Two flat plates form the body of a small racing quadcopter, and this part holds them apart at the nose.

- The plates' facing sides are 30 mm apart.
- An M3 screw enters from each plate on the same axis and reaches 6 mm past the plate's face.
- A camera bracket stands nearby: nothing may reach more than 4 mm from the axis.
- In a crash a battery strap pulls the upper plate away with 280 N. Assume that one post takes it all.
- Low mass counts. It lives outdoors, in dust and damp grass.
- 6,000 a year.

Turning suits a round piece with a thread at each end, and aluminium 6061-T6 is strong enough. The post is 30 mm long and 6 mm across at its ends, which gives the plates a broad seat. Between them it narrows to 4.6 mm to save mass.

The weakest section is where the thread runs on under the waist: a ring of 4.6 mm outside and 3 mm inside, or 9.6 mm². There 280 N gives 29 MPa, about a tenth of the yield.

Each thread is 8 mm deep, so a screw that reaches 6 mm never bottoms. A 2.5 mm hole runs right through and serves both threads. Cones 1.5 mm long lead from the ends to the waist, so there is no sharp step.

The model, in OpenSCAD:

```openscad
// Long post.

$fn = 96;

POST_D = 6;
POST_WAIST = 4.6;
POST_END = 4;
POST_CONE = 1.5;
POST_THREAD = 8;
LONG_POST = 30;

PLAIN_END = [
    [1.5, 0],
    [POST_D / 2 - 0.3, 0],
    [POST_D / 2, 0.3],
    [POST_D / 2, POST_END],
    [POST_WAIST / 2, POST_END + POST_CONE]
];
length = LONG_POST;
top = PLAIN_END;

bore = [[1.25, POST_THREAD], [1.5, POST_THREAD]];

function other(points) =
    [for (i = [len(points) - 1 : -1 : 0]) [points[i][0], length - points[i][1]]];

// The half section (r, z) of a round piece.
module turned(profile) {
    rotate_extrude()
        polygon(profile);
}

turned(concat(PLAIN_END, other(top), other(bore), bore));
```
